- One side of the yoke in which a truck's tiller arm hinges. It also holds the safety switch that reads the arm's position.
- Datum: hinge axis; x forward, z up.
- Hinge pin: 16 mm.
- Yoke base: 12 mm plate, top at z = -68, x = -66 to 40; the cheek is welded on it.
- Stop bar: 10 mm hardened pin, pressed in at (37.9, 35.9). The arm strikes it at both ends of its 80° swing.
- Arm: 50 mm wide; its side passes 1 mm from the cheek.
- Switch: inductive, for flush mounting in steel, M12 x 1 barrel at (-19.3, 20.3); its face must be set 2 mm from the arm. Its cable then goes into the column, past (-6, -52). At both ends of the swing a 16 mm hole in the arm lies before the switch, and the truck brakes.
- Load: 300 N on the grips, 384 from the hinge, against the stop.
- One per truck, 60 a year.

Pushed against its stop, the arm is a lever: 300 N x 384 / 33.6 mm puts 3.4 kN on the stop bar, half of it on each cheek. An 8 mm S355 plate takes that with about 21 MPa behind the bar, so a laser-cut plate is enough.

The outline starts 66 wide on the base and leans forward to reach round the stop bar, with 13 mm of steel from the bar's centre to the edge. The bar's hole is 0.02 under size and grips it.

The switch screws straight into an M12 x 1 thread in the plate. Turning it sets the 2 mm gap, and a thin nut locks it, so no bracket is needed. Its face then lies 1 mm inside the plate, and with a plain hole the steel ahead of the face could keep the switch on when the arm's hole comes before it, so that the truck wouldn't brake. The plate therefore has a recess round the thread on the arm's side, 24 mm across and 1.5 mm deep. Its floor lies 0.5 mm behind the face, and 6.5 mm of thread remain. An 8 mm hole near the foot leads its cable inward to the column.

All the holes are made in one jig, which keeps hinge, stop and switch in step. The plate is tumbled first, then welded and coated.

The model, in build123d:

```python
"""Switch cheek. The origin is on the floor under the column's axis, so the hinge axis lies at x = 6, z = 1092.
y = 0 is the middle of the plate, and the arm is on its -y side."""

import math
from build123d import *

UP = (0, 0, 1)
FORE = (1, 0, 0)
NEAR = (0, -1, 0)


def polar(r, degrees, centre=(0, 0)):
    return centre[0] + r * math.cos(math.radians(degrees)), centre[1] + r * math.sin(math.radians(degrees))


PIN_GRIP = 0.02
COLUMN_TOP = 1012
TILLER_PIVOT = (6, 1092)
TILLER_LEAN = 3.5
TILLER_DOWN = 80
ARM_BOX = (70, 50, 3)
YOKE_T = 8
YOKE_BASE_T = 12
PIVOT_D = 16
STOP_BAR_D = 10
BRAKE_ZONE_R = 28
SWITCH_RECESS_D, SWITCH_RECESS_DEPTH = 24, 1.5
TILLER_SWITCH_AT, YOKE_WAY = polar(BRAKE_ZONE_R, 90 + TILLER_DOWN / 2 + TILLER_LEAN, TILLER_PIVOT), (0, 1040)


def at(point, way=UP, turn=0):
    """A place whose z points along way; its y is up if it lies on its side."""
    across = Vector(FORE) if abs(way[2]) > 0.9 else Vector(UP).cross(Vector(way))
    return Plane(point, x_dir=across, z_dir=way).location * Rot(0, 0, turn)


def side_view(y):
    """Sketch plane (x, z) at y; it extrudes toward the near side."""
    return Plane.XZ.offset(-y)


def outline(plane, *corners):
    """A sketch through corners (u, v); a third number rounds the corner, or chamfers it if negative."""
    if sum(a[0] * b[1] - b[0] * a[1] for a, b in zip(corners, corners[1:] + corners[:1])) < 0:
        corners = corners[::-1]
    runs = []
    for before, corner, after in zip(corners[-1:] + corners[:-1], corners, corners[1:] + corners[:1]):
        p, r = Vector(corner[:2]), corner[2] if len(corner) > 2 else 0
        a, b = (Vector(before[:2]) - p).normalized(), (Vector(after[:2]) - p).normalized()
        half = math.radians(a.get_angle(b)) / 2
        if r > 0:
            runs.append((p + a * r / math.tan(half), p + (a + b).normalized() * (r / math.sin(half) - r), p + b * r / math.tan(half)))
        else:
            runs.append((p - a * r, p - b * r) if r else (p,))
    with BuildSketch(plane) as sketch:
        with BuildLine():
            for run, following in zip(runs, runs[1:] + runs[:1]):
                if len(run) > 1:
                    ThreePointArc(*run) if len(run) == 3 else Line(*run)
                if (run[-1] - following[0]).length > 1e-6:
                    Line(run[-1], following[0])
        make_face()
    return sketch.sketch


def on_y(y, points):
    return [(u, y, v) for u, v in points]


def boss(d, points, way, length, mode=Mode.ADD):
    with Locations(*[at(p, way) for p in points]):
        Cylinder(d / 2, length, align=(Align.CENTER, Align.CENTER, Align.MIN), mode=mode)


def drill(d, points, way, depth):
    boss(d, points, way, depth, Mode.SUBTRACT)


ARM_PLACE = Pos(TILLER_PIVOT[0], 0, TILLER_PIVOT[1]) * Rot(0, -TILLER_LEAN, 0)
STOP_BAR_OUT = (ARM_BOX[0] + STOP_BAR_D) / 2
STOP_BAR_AT = (ARM_PLACE * Pos(STOP_BAR_OUT, 0, STOP_BAR_OUT * math.tan(math.radians(TILLER_DOWN / 2)))).position  # stops the arm one way and its tail the other
YOKE_Z = COLUMN_TOP + YOKE_BASE_T


def yoke_cheek():
    x, z = STOP_BAR_AT.X, STOP_BAR_AT.Z
    extrude(outline(side_view(YOKE_T / 2), (-28, YOKE_Z), (38, YOKE_Z), (x + 13, z - 25, 20), (x + 13, z + 13, 10), (-32, z + 8, 8)), YOKE_T)
    drill(PIVOT_D, on_y(YOKE_T / 2, [TILLER_PIVOT]), NEAR, YOKE_T)
    drill(STOP_BAR_D - PIN_GRIP, on_y(YOKE_T / 2, [(x, z)]), NEAR, YOKE_T)


with BuildPart() as cheek:
    yoke_cheek()
    drill(12, on_y(YOKE_T / 2, [TILLER_SWITCH_AT]), NEAR, YOKE_T)
    drill(SWITCH_RECESS_D, on_y(SWITCH_RECESS_DEPTH - YOKE_T / 2, [TILLER_SWITCH_AT]), NEAR, SWITCH_RECESS_DEPTH)  # on the arm's side, so that no steel stands close round the switch ahead of its face
    drill(8, on_y(YOKE_T / 2, [YOKE_WAY]), NEAR, YOKE_T)

result = cheek.part
```
